- Upright plate on a gantry carriage that holds the ball blocks of a vertical ram.
- Datum: the top of the carriage deck, on the ram's centre line.
- Four ball blocks: centres 68 mm to either side, 52 mm below and 198 mm above the datum; each has four M8 threads on a 40 mm square.
- Two side walls stand 328 mm apart inside and hold the plate from 135 mm below to 80 mm above the datum.
- A rib, 15 mm thick, is welded up the middle of the plate's front, from 19.5 to 190 mm above the datum. It is 135 mm deep at its foot and 62 mm at its top, where a ledge crosses the plate.
- A cover, 184 x 120 mm, with four M5 screws on 166 x 100 mm, closes an access opening centred 495 mm below.
- The upper pair of blocks pushes with 15 kN in normal acceleration and 35 kN in an end-stop blow.
- It passes through a deck opening 362 mm wide. 12 a year.

The upper blocks sit 118 mm above the side walls' hold, so plate and rib bend there together. At the top of that hold the plate is 206 mm wide and 24.5 mm thick, and the rib 113 mm deep. 15 kN gives 24 MPa at the rib's edge and the 35 kN blow 56 MPa, which S355 bears. The plate alone would see 86 and 200 MPa, too much for a load that reverses at every stroke.

Between the walls the plate widens to 328 mm, so both its edges can be welded to them. Sixteen 9 mm holes take the block screws, with counterbores 8.5 mm deep that sink the M8 heads flush. Four M5 threads surround the 150 x 70 mm access opening.

The plate runs on to 567 mm below the deck, with a further 120 x 240 mm opening and a lug at the lower left.

The outline is laser cut from 25 mm plate. After welding, the blocks' seat is milled with the long spindle of a boring mill, as the side walls stand 540 mm proud of it and no grinding wheel reaches in. Only then are the holes drilled, so distortion doesn't reach the rails.

The part in FreeCAD (millimetres):

```python
"""Guide plate, drawn lying flat: y is the height above the deck, and the blocks' seat is z = 0."""

import FreeCAD as App
import Part
from FreeCAD import Vector

BOTH = (-1, 1)


def grid(dx, dy, x=0, y=0):
    """The four corners of a hole pattern."""
    return [(x + i * dx / 2, y + j * dy / 2) for i in BOTH for j in BOTH]


LIFT = (-530, 970)
CLEAR = {3: 3.2, 4: 4.5, 5: 5.5, 6: 6.6, 8: 9, 10: 11, 12: 13.5, 14: 16, 16: 17.5, 20: 22}
SEAT_STOCK = 0.5  # machined off the joint faces of plates after welding
RAIL_30 = dict(w=28, h=26, waist=20.5, top=45, gap=6, wide=60, body=60, flange=10, long=97, steel=70, holes=grid(40, 40), thread=8, deep=10, screw="Cap screw M8x25")
CARRIAGE = (960, 970, 25 - 2 * SEAT_STOCK)
CARRIAGE_Z = 3121
DECK = CARRIAGE_Z + CARRIAGE[2]
LIFT_RAIL_X = 68
LIFT_RAIL_Z = 2998
GUIDE_WIDTH, GUIDE_T, GUIDE_LOW, GUIDE_TOP = 206, 25 - SEAT_STOCK, 2578, 3385
GUIDE_BLOCKS = grid(2 * LIFT_RAIL_X, 250, 0, LIFT_RAIL_Z + sum(LIFT) / 2)  # they stay on the rails for 46 past either end
GUIDE_SCREWS = [(x + dx, z + dz) for x, z in GUIDE_BLOCKS for dz, dx in RAIL_30["holes"]]
GUIDE_LUG, GUIDE_SINK = (48, 130), (15, 8.5)
GUIDE_INSIDE, GUIDE_WINGS = 328, (-135, 80)  # between the cheeks; from and to, above the deck
GUIDE_WINDOW = (120, 240, 0, 2870)
HATCH_Z = 2650
HATCH_WINDOW = (150, 70)
HATCH_SCREWS = grid(166, 100)


def drill(d, spots):
    """Holes at spots, right through the plate."""
    return [Part.makeCylinder(d / 2, GUIDE_T + 2, Vector(x, y, -1)) for x, y in spots]


def counterbore(d, head, sink, spots):
    heads = [Part.makeCylinder(head / 2, sink + 1, Vector(x, y, GUIDE_T - sink)) for x, y in spots]
    return drill(d, spots) + heads


def window(length, width, x=0, y=0, corner=12):
    box = Part.makeBox(length, width, GUIDE_T + 2, Vector(x - length / 2, y - width / 2, -1))
    return box.makeFillet(corner, [e for e in box.Edges if e.BoundBox.ZLength > 1])


def upright(width, low, high, x=0):
    return Part.makeBox(width, high - low, GUIDE_T, Vector(x - width / 2, low, 0))


def shifted(spots, x, y):
    return [(x + dx, y + dy) for dx, dy in spots]


plate = upright(GUIDE_WIDTH, GUIDE_LOW - DECK, GUIDE_TOP - DECK)
top_corners = [e for e in plate.Edges if e.BoundBox.ZLength > 1 and e.CenterOfMass.y > GUIDE_TOP - DECK - 1]
plate = plate.makeChamfer(10, top_corners)
lug = upright(GUIDE_LUG[0], GUIDE_LOW - DECK, GUIDE_LOW + GUIDE_LUG[1] - DECK, -(GUIDE_WIDTH + GUIDE_LUG[0]) / 2)
wings = upright(GUIDE_INSIDE, *GUIDE_WINGS)
plate = plate.multiFuse([lug, wings]).removeSplitter()

cuts = [
    window(*HATCH_WINDOW, y=HATCH_Z - DECK),
    window(*GUIDE_WINDOW[:3], GUIDE_WINDOW[3] - DECK),
]
cuts += counterbore(CLEAR[8], *GUIDE_SINK, shifted(GUIDE_SCREWS, 0, -DECK))
cuts += drill(5, shifted(HATCH_SCREWS, 0, HATCH_Z - DECK))

result = plate.cut(cuts)
Part.show(result)
```
